A roller bed needs a lid between its joint with the next bed and a lifting beam. Datum: x from the bed's centre, y from the joint. The room ends at y 525, and the lid may be 1,230 wide.

It rests on side frames at x ±570, which have M5 threads at x ±589, y 30 and 495. Through it must stand:

- a wheel of 125 diameter, 65 wide, at x −500, y 242;
- a wheel at x 500, y 242, 86 wide, with 150 flanges outside a 62 tread of 125.

Their axis lies 44.5 below the lid's underside and may shift 7.75 along y. Sensors 40 square look up at x −500, y 100 and 350; the first stays 109 below the lid, the second stands 7 above its underside. Two more rise with the beam, in the space x 380 to 550, y 438 and beyond.

Two ribs will be welded below, at y 44 and 423. The lid guards hands and carries no load. One per line, twenty lines a year.

A large flat lid with many openings suits laser-cut sheet: S235, 3.04 thick, 1,210 × 524, which leaves half a millimetre at each seam. Both long edges are folded down 30 to stiffen it. The beam-side fold stops at x 355, short of the rising sensors.

At the underside the plain wheel is 88 long and the flanges 121. Windows of 103 and 136 would leave 7.6 at each end. That is too little: the axle's 7.75 of shift and the lid's own 0.8 of play on its screws make 8.55, so a wheel could rub on the lid. The windows are therefore 107 and 140, which leaves 9.6. The right window is long only where the flanges are, so the gap beside the tread stays small. Sideways the wheels have 4 and 3.

The fixed sensors get openings 46 wide; the first is 115 long, the second 46. The rising pair shares one notch, x 370 to 559 and from y 432 to the edge, so the lid lifts off past them.

Screw holes are 6.6 for M5, which takes up the welded frames' scatter.

The part in FreeCAD (millimetres):

```python
"""Front cover."""

import FreeCAD as App
import Part
from FreeCAD import Vector

SHEET = 3.04
BEND_R = 3
TRACK = 1000
DOCK_L = 2800
TRANSFER_L = 2700
TRANSFER_Y = DOCK_L + TRANSFER_L / 2
END_GAP, BRIDGE_PITCH = 170, 412  # bed's end to its axle; axle to axle into the transfer bed
OUTER_AXLE = DOCK_L - END_GAP + BRIDGE_PITCH
NOTCH_W = 110
SCREW_X = 589
WHEEL_W = 65
GUIDE_W = 86
TREAD_W = 62
COVER_W = 1210
SEAM = 1
FOLD_H = 30
COVER_SCREW = 30
COVER_HOLE = 6.6
LONG_FOLD = (-555, 555)
WINDOW_L, GUIDE_WINDOW_L = 107, 140  # 9.6 free at each end, for the axle's shift and the lid's play take 8.55
CUBE = 40
SLOT_SENSOR = 100
WHEEL_SENSOR = 350
CHAIN_SENSOR_OUT, SLOW_X, HALT_X, LEAD_ASIDE = 105, 420, 525, 40  # beside a beam; they rise with it
BEAM_SHELF_W = 50
BEAM_Y = TRANSFER_Y - 770
X = Vector(1, 0, 0)
Z = Vector(0, 0, 1)
SIDES = (-1, 1)


def outline(points, radii):
    """A face with square corners, each rounded to its own radius."""
    edges = []
    corners = []
    for i, (p, r) in enumerate(zip(points, radii)):
        u = (points[i - 1] - p).normalize()
        v = (points[(i + 1) % len(points)] - p).normalize()
        middle = p + (u + v) * (r * (1 - 0.5 ** 0.5))
        corners.append((p + u * r, middle, p + v * r))
    for i, (start, middle, end) in enumerate(corners):
        edges.append(Part.LineSegment(corners[i - 1][2], start).toShape())
        if radii[i]:
            edges.append(Part.Arc(start, middle, end).toShape())
    return Part.Face(Part.Wire(edges))


def bent(x, y, inward, length, t):
    """The section of a bent sheet."""
    points = [(length, 0), (0, 0), (0, -FOLD_H), (t, -FOLD_H), (t, -t), (length, -t)]
    return outline([Vector(x, y + inward * a, b) for a, b in points], [0, BEND_R + t, 0, 0, BEND_R, 0])


def oblong(w, h, radius=4, centre=(0, 0)):
    x, y = centre
    corners = [(-1, -1), (1, -1), (1, 1), (-1, 1)]
    return outline([Vector(x + i * w / 2, y + j * h / 2, 0) for i, j in corners], [radius] * 4)


END_COVER_L = BEAM_Y - NOTCH_W / 2 - DOCK_L
END_COVER_SCREWS = [COVER_SCREW, END_COVER_L - COVER_SCREW]
BEAM_SHELF_OUT = CHAIN_SENSOR_OUT + 37

left, right, depth = SLOW_X - LEAD_ASIDE - 10, HALT_X + BEAM_SHELF_W / 2 + 9, BEAM_SHELF_OUT + 6 - NOTCH_W / 2  # the chain sensors rise through this
windows = [
    oblong(CUBE + 6, 115, 2, (-TRACK / 2, SLOT_SENSOR + 10)),
    oblong(CUBE + 6, CUBE + 6, 2, (-TRACK / 2, WHEEL_SENSOR)),
    oblong(right - left, 2 * depth, 4, ((left + right) / 2, END_COVER_L)),
]
folds = [LONG_FOLD, (LONG_FOLD[0], left - 15)]

y0, y1, cut = SEAM / 2, END_COVER_L - SEAM / 2, BEND_R + SHEET + 2
axle = OUTER_AXLE - DOCK_L
windows.append(oblong(WHEEL_W + 8, WINDOW_L, 2, (-TRACK / 2, axle)))
a, b, c, d = GUIDE_W / 2 + 3, TREAD_W / 2 - 2, GUIDE_WINDOW_L / 2, WINDOW_L / 2
half = [(a, c), (b, c), (b, d), (-b, d), (-b, c), (-a, c)]
windows.append(outline([Vector(TRACK / 2 + k * u, axle + k * v, 0) for k in SIDES for u, v in half], [2] * 12))

plate = oblong(COVER_W, y1 - y0, 3, (0, END_COVER_L / 2)).extrude(Z * -SHEET)
cuts = [window.extrude(Z * -SHEET) for window in windows]
cuts += [Part.makeCylinder(COVER_HOLE / 2, SHEET, Vector(k * SCREW_X, y, -SHEET)) for k in SIDES for y in END_COVER_SCREWS]

flanges = []
for span, y, inward in zip(folds, (y0, y1), (1, -1)):
    corner = Vector(span[0] - 4, min(y, y + inward * cut), -SHEET)
    cuts.append(Part.makeBox(span[1] - span[0] + 8, cut, SHEET, corner))
    flanges.append(bent(span[0], y, inward, cut, SHEET).extrude(X * (span[1] - span[0])))

result = plate.cut(cuts).multiFuse(flanges).removeSplitter()
Part.show(result)
```
